- Function: close each end of a magnet rotor, stop the magnets from creeping along the shaft, and offer a face for balancing putty.
- Datum: rotor axis.
- Shaft seat: 43.04 mm. One disc bears against a 48 mm shaft collar.
- Rotor core: 81 mm across, with through holes that must not stay open.
- Magnets: on the core, from 40.5 to 44 mm from the axis, with north and south poles side by side.
- Putty: spots of 7 mm, 36 mm from the axis.
- Stator bore around it: 90 mm.
- Speed up to 6000 rpm.
- Quantity: 20,000 a year.

A plain steel disc across the magnets' ends would lead flux straight from one pole to the next, so the disc is stainless 304, which is practically non-magnetic. A flat ring in this number is stamped in one stroke, bore and outside together, and tumbled to remove the burr.

The bore is 43 mm, 0.04 mm under the shaft's seat, so the disc is pressed on and stays put. The outside is 87 mm: it covers 3 mm of the magnets' 3.5 mm and stays 1.5 mm clear of the stator. The disc is 2 mm thick and has no other holes, so it closes those in the core and leaves a flat face for putty anywhere on its circle.

The model, in build123d:

```python
"""Rotor disc. Closes the core at each end and stops the magnets; it is not magnetic."""

from build123d import *

DISC_D, DISC_T = 87, 2
CORE_BORE = 43


def outline(corners, plane=Plane.XY):
    """A sketch through corners (x, y) or (x, y, radius)."""
    with BuildSketch(plane) as sketch:
        Polygon(*[corner[:2] for corner in corners], align=None)
        for x, y, radius in (corner for corner in corners if len(corner) == 3):
            fillet(sketch.vertices().sort_by_distance((x, y, 0))[0], radius)
    return sketch.sketch


def profile(corners):
    """A half section (radius, z) to revolve about z."""
    return outline(corners, Plane.XZ)


def band(bore, outside, start, end):
    return profile([(bore / 2, start), (outside / 2, start), (outside / 2, end), (bore / 2, end)])


bore = CORE_BORE
outside = DISC_D
start = 0
end = DISC_T

with BuildPart() as part:
    revolve(band(bore, outside, start, end), Axis.Z)

result = part.part
```
